A micro servo's middle shell carries motor, sensor and board below and the gears above, 50,000 a year; z runs from the base, x from the centre. Covers meet it at z=1.6 and z=16.5 (36x15 mm), 1.6 mm screws pass at x=±16.3, y=±5.8, a grommet needs 5.8x3 mm in the +x wall above z=1.6, and the board's top lies at z=5.8. At x=-9.25 are a 12x12 mm motor (face z=13.85, 5 mm nose, 2.56 mm pinion to z=16.3) and a 1.2 mm pin from z=17.75 for a gear whose 4.3 mm hollow hub spans z=16.35 to 20.05; at x=-2.4 another 1.2 mm pin from z=13.75 bears an 11.9 mm wheel at z=15.1 to 15.9, driven by the pinion; at x=6.7 a 9 mm square potentiometer (face z=13.85) sends its 2 mm shaft through a 4 mm bronze bush, z=16.8 to 19.8, loaded with 55 N.

One moulding in glass-filled nylon keeps all the axes in a single piece. A 1 mm deck at z=13.85 divides it: motor and potentiometer bear on the underside, gears run above.

The pin at x=-9.25 has to stand over a turning pinion, so a hood rises from the deck to z=20. Above a 7 mm foot it is under 4 mm across, to clear the gear's hollow hub. It is cored from below to 2.9 mm for the pinion, and a mouth on one side lets the 11.9 mm wheel reach in.

At x=6.7 a journal of 3.95 mm carries the bush. Its 2.3 mm bore leaves the sensor's shaft free, and 55 / (4 x 3) = 4.6 MPa is modest. Three ribs brace its foot.

Under the deck, ribs cradle the motor in a 12.06 mm bore, two more pocket the potentiometer, and four short ones stop the board at z=5.8. The outer walls are 1.1 mm at the lower rim.

The part in build123d (millimetres):

```python
"""Middle case."""

from build123d import *

LENGTH = 36
WIDTH = 15
CORNER_R = 1
DRAFT = 0.5
COVER_TOP = 1.6  # lower seam
SEAM_Z = 16.5  # upper seam
TOP_WALL = 1
MIDDLE_WALL = 1.1
DECK_Z, DECK_T = 13.85, 1  # the deck lies below the upper seam, which makes room for wide teeth
DECK_TOP = DECK_Z + DECK_T
RIB_T = 0.9
LIP_H, LIP_T, LIP_PLAY = 0.8, 0.85, 0.04  # lips that locate the three case pieces, play on each side
LEAD_IN = 0.3
EDGE_R = 0.3
SCREW_INSET, POST_R = 1.7, 1.6
SCREW_CLEAR_D = 1.8
SCREW_PILOT_D = 1.35
POT_PILOT_DEPTH = 4.6
FAST_CENTRES, LAST_CENTRES = 6.85, 9.1
OUTPUT_X = 6.7
CENTRE_X = OUTPUT_X - LAST_CENTRES  # pin of gears 1 and 3
MOTOR_X = CENTRE_X - FAST_CENTRES  # motor, and the pin of gear 2
END_PLAY, ROOF_PLAY = 0.05, 0.1  # under each gear, and over the top one on each shaft
RIM_GAP = 0.3  # between a turning rim and what it passes
WHEEL_GAP = 0.45  # between wheels that overlap: 0.15 is left with all end play and tilt taken up
GEAR_1_FACE = 0.8
THRUST_D, THRUST_TOP = 2.8, DECK_TOP + 0.2
GEAR_1_Z = THRUST_TOP + END_PLAY
GEAR_2_Z = GEAR_1_Z + GEAR_1_FACE + WHEEL_GAP
OUTPUT_Z = SEAM_Z + RIM_GAP
HOOD_D, HOOD_BORE, HOOD_CEILING, HOOD_TOP = 4, 2.9, 16.55, 20
HOOD_FOOT_D, HOOD_FOOT_X, HOOD_MOUTH, HOOD_FLAT = 7, 0.3, 0.65, 1.4  # the last three from the motor's axis toward gear 1
LIP_GAP_X0, LIP_GAP_X1, WELL_W = MOTOR_X - 2.5, OUTPUT_X + 3.8, 12.5  # where the wheels come near the side walls
PIN_D = 1.2
PIN_TOP, CENTRE_PIN_L, END_PIN_L, PIN_BOSS_D = 28.25, 14.5, 10.5, 3
BUSH_BORE = 4
BUSH_L = 3
JOURNAL_PLAY = 0.05  # as moulded, with room for the journal to swell
JOURNAL_FOOT_D, JOURNAL_RIB_T, JOURNAL_Z = 4.8, 1.2, OUTPUT_Z - ROOF_PLAY  # the bush's thrust face
MOTOR_D = 12
MOTOR_L = 12
MOTOR_PLAY = 0.06
MOTOR_NOSE_D = 5
MOTOR_NOSE_H = 1
MOTOR_NOSE_PLAY = 0.02
CRADLE_X, CRADLE_GAP, CRADLE_Z, CRADLE_CHAMFER = MOTOR_X + 5.4, 5.6, 4, 0.55
POT_SIDE, POT_H, POT_PLAY = 9, 4.5, 0.04
POT_BUSH_D, POT_BUSH_H = 3.1, 1.5
POT_SHAFT_D = 2
POT_SHAFT_ROOM = 0.3
POCKET_H, POT_BOSS_D, POT_NIP = 3, 3.2, 0.1  # the boss ends short, so that the screw's head bears on the potentiometer
POT_Z = DECK_Z - POT_H
POT_SCREW_X = OUTPUT_X + (POT_SIDE + POT_PLAY + POT_BOSS_D) / 2
POCKET_RIBS_X = [OUTPUT_X + side * (POT_SIDE + POT_PLAY + RIB_T) / 2 for side in (-1, 1)]
BOARD_Z = 5
BOARD_T = 0.8
BOARD_REST_Y = 5.3
NECK_W, NECK_H, NECK_R = 5.8, 3, 0.6
ON_BASE = (Align.CENTER, Align.CENTER, Align.MIN)
HANGING = (Align.CENTER, Align.CENTER, Align.MAX)
SCREW_PLACES = [(x * (LENGTH / 2 - SCREW_INSET), y * (WIDTH / 2 - SCREW_INSET)) for x in (-1, 1) for y in (-1, 1)]


def level(z):
    return Plane.XY.offset(z)


def blind_hole(d, depth, lead_in=LEAD_IN):
    """A flat-bottomed hole with a chamfered mouth, from z = 0 downward."""
    with BuildPart() as hole:
        with BuildSketch(Plane.XZ):
            Polygon((0, 0), (0, -depth), (d / 2, -depth), (d / 2, -lead_in), (d / 2 + lead_in, 0), align=None)
        revolve(axis=Axis.Z)
    return hole.part


def case_outline(z, inset=0.0):
    with BuildSketch(level(z)) as outline:
        RectangleRounded(LENGTH - 2 * inset, WIDTH - 2 * inset, max(CORNER_R - inset, EDGE_R))
    return outline.sketch


def chamber_outline(z, wall, inset=0.0):
    """The inside of the case between its four screw posts."""
    post = 2 * (SCREW_INSET + POST_R + inset)
    with BuildSketch(level(z)) as outline:
        Rectangle(LENGTH - 2 * (wall + inset), WIDTH - 2 * (wall + inset))
        with GridLocations(LENGTH, WIDTH, 2, 2):
            RectangleRounded(post, post, POST_R + inset, mode=Mode.SUBTRACT)
    return outline.sketch


def drafted(outline, height, angle=DRAFT):
    """A prism on a level outline, upward or downward, whose sides lean in by the draft angle."""
    with BuildPart() as prisms:
        for face in outline.faces():
            neutral = Plane(face.center(), z_dir=(0, 0, height))
            with BuildPart() as prism:
                extrude(face, abs(height), dir=neutral.z_dir)
                draft([f for f in prism.faces() if abs(f.normal_at().Z) < 0.5], neutral, angle)
    return prisms.part


def hood_room():
    """Room for the pinion, and the mouth through which gear 1 reaches it; both are cored from below."""
    with BuildPart() as room:
        with BuildSketch(level(DECK_Z), mode=Mode.PRIVATE) as section:
            with Locations((MOTOR_X, 0)):
                Circle(MOTOR_NOSE_D / 2)
            with Locations((MOTOR_X + HOOD_MOUTH, 0)):
                Rectangle(HOOD_D, 2 * HOOD_D, align=(Align.MIN, Align.CENTER), mode=Mode.INTERSECT)
            with Locations((MOTOR_X, 0)):
                Circle(HOOD_BORE / 2)
        add(drafted(section.sketch, HOOD_CEILING - DECK_Z))
    return room.part


journal_top = OUTPUT_Z + BUSH_L
with BuildPart() as motor_room:
    with Locations((MOTOR_X, 0, DECK_Z)):
        Cylinder((MOTOR_D + MOTOR_PLAY) / 2, MOTOR_L, align=HANGING)
    chamfer(motor_room.edges().group_by(Axis.Z)[-1], CRADLE_CHAMFER)
with BuildPart() as fittings:
    # three ribs that cradle the motor; the two cross ribs also stop the board
    with BuildSketch(level(DECK_Z), mode=Mode.PRIVATE) as cradle:
        with Locations([(CRADLE_X - RIB_T / 2, side * (CRADLE_GAP + WIDTH) / 2) for side in (-1, 1)]):
            Rectangle(RIB_T + 0.1, WIDTH)
        with Locations((-LENGTH / 2, 0)):
            Rectangle(MOTOR_D, RIB_T + 0.2)
    add(drafted(cradle.sketch, CRADLE_Z - DECK_Z))
    # boss of the centre pin
    with BuildSketch(level(DECK_Z), mode=Mode.PRIVATE) as pin_boss:
        with Locations((CENTRE_X, 0)):
            Circle(PIN_BOSS_D / 2)
    add(drafted(pin_boss.sketch, -RIB_T, 2 * DRAFT))
    add(motor_room.part, mode=Mode.SUBTRACT)
    # pocket and screw boss of the potentiometer
    with BuildSketch(level(DECK_Z), mode=Mode.PRIVATE) as pocket:
        with Locations([(x, 0) for x in POCKET_RIBS_X]):
            Rectangle(RIB_T, WIDTH)
    add(drafted(pocket.sketch, -POCKET_H))
    with BuildSketch(level(DECK_Z), mode=Mode.PRIVATE) as boss:
        with Locations((POT_SCREW_X + 0.1, 0)):
            Circle(POT_BOSS_D / 2)
    add(drafted(boss.sketch, POT_NIP - POT_H))
    # ribs on which the board rests
    with BuildSketch(level(DECK_Z), mode=Mode.PRIVATE) as rests:
        with Locations([(x, side * (BOARD_REST_Y + 1)) for x in POCKET_RIBS_X for side in (-1, 1)]):
            Rectangle(RIB_T + 0.2, 2.2)
    add(drafted(rests.sketch, BOARD_Z + BOARD_T - DECK_Z))
with BuildPart() as room:
    add(drafted(chamber_outline(COVER_TOP, MIDDLE_WALL), DECK_Z - COVER_TOP))
    add(fittings.part, mode=Mode.SUBTRACT)
with BuildPart() as lip:
    add(drafted(chamber_outline(SEAM_Z, TOP_WALL, LIP_PLAY), LIP_H, 2 * DRAFT))
    chamfer(lip.edges().group_by(Axis.Z)[-1], LEAD_IN)
    extrude(chamber_outline(SEAM_Z, TOP_WALL, LIP_PLAY + LIP_T), LIP_H, mode=Mode.SUBTRACT)
    # the lip is left off beside the wheels
    with Locations(((LIP_GAP_X0 + LIP_GAP_X1) / 2, 0, SEAM_Z)):
        Box(LIP_GAP_X1 - LIP_GAP_X0, WIDTH, LIP_H, align=ON_BASE, mode=Mode.SUBTRACT)
with BuildPart() as case:
    add(drafted(case_outline(COVER_TOP), SEAM_Z - COVER_TOP))
    add(room.part, mode=Mode.SUBTRACT)
    # well for the first two wheels; the journal's foot and its three ribs stay standing
    with BuildSketch(level(SEAM_Z), mode=Mode.PRIVATE) as well:
        add(chamber_outline(0, TOP_WALL, LIP_PLAY + LIP_T))
        with Locations(((LIP_GAP_X0 + LIP_GAP_X1) / 2, 0)):
            Rectangle(LIP_GAP_X1 - LIP_GAP_X0, WELL_W)
        with Locations((OUTPUT_X, 0)):
            Circle(JOURNAL_FOOT_D / 2, mode=Mode.SUBTRACT)
            Rectangle(JOURNAL_RIB_T, WIDTH, mode=Mode.SUBTRACT)
            Rectangle(WIDTH, RIB_T, align=(Align.MIN, Align.CENTER), mode=Mode.SUBTRACT)
    add(drafted(well.sketch, DECK_TOP - SEAM_Z), mode=Mode.SUBTRACT)
    add(lip.part)
    # journal of the output gear and thrust pad of gear 1
    with Locations((OUTPUT_X, 0, SEAM_Z)):
        Cylinder(JOURNAL_FOOT_D / 2, JOURNAL_Z - SEAM_Z, align=ON_BASE)
        Cylinder((BUSH_BORE - JOURNAL_PLAY) / 2, journal_top - SEAM_Z, align=ON_BASE)
    chamfer(case.edges().group_by(Axis.Z)[-1].sort_by(SortBy.LENGTH)[-1], LEAD_IN)
    with Locations((CENTRE_X, 0, DECK_TOP)):
        Cylinder(THRUST_D / 2, THRUST_TOP - DECK_TOP, align=ON_BASE)
    # hood over the motor's pinion, and its foot; both are flat toward gear 1
    for d, flat, top in ((HOOD_D, HOOD_FLAT, HOOD_TOP), (HOOD_FOOT_D, HOOD_FOOT_X, GEAR_2_Z - RIM_GAP)):
        with BuildSketch(level(DECK_TOP), mode=Mode.PRIVATE) as hood:
            with Locations((MOTOR_X, 0)):
                Circle(d / 2)
            with Locations((MOTOR_X + flat, 0)):
                Rectangle(d, d, align=(Align.MIN, Align.CENTER), mode=Mode.SUBTRACT)
        add(drafted(hood.sketch, top - DECK_TOP, 2 * DRAFT))
    add(hood_room(), mode=Mode.SUBTRACT)
    # seats
    with Locations(Location((MOTOR_X, 0, DECK_Z), (180, 0, 0))):
        add(blind_hole(MOTOR_NOSE_D + MOTOR_NOSE_PLAY, MOTOR_NOSE_H + ROOF_PLAY), mode=Mode.SUBTRACT)
    with Locations(Location((OUTPUT_X, 0, DECK_Z), (180, 0, 0))):
        add(blind_hole(POT_BUSH_D + POT_PLAY, POT_BUSH_H + ROOF_PLAY), mode=Mode.SUBTRACT)
        add(blind_hole(POT_SHAFT_D + POT_SHAFT_ROOM, journal_top - DECK_Z), mode=Mode.SUBTRACT)
    with Locations(Location((POT_SCREW_X, 0, POT_Z + POT_NIP), (180, 0, 0))):
        add(blind_hole(SCREW_PILOT_D, POT_PILOT_DEPTH), mode=Mode.SUBTRACT)
    for x, top, pin in ((CENTRE_X, THRUST_TOP, CENTRE_PIN_L), (MOTOR_X, HOOD_TOP, END_PIN_L)):
        with Locations((x, 0, top)):
            add(blind_hole(PIN_D, top - PIN_TOP + pin, LEAD_IN / 2), mode=Mode.SUBTRACT)
    with Locations([(x, y, SEAM_Z) for x, y in SCREW_PLACES]):
        Hole(SCREW_CLEAR_D / 2, SEAM_Z)
    # notch for the grommet
    with BuildSketch(Plane.YZ.offset(LENGTH / 2)):
        with Locations((0, COVER_TOP)):
            RectangleRounded(NECK_W, 2 * NECK_H, NECK_R)
    extrude(amount=-1.5 * MIDDLE_WALL, mode=Mode.SUBTRACT)

result = case.part
```
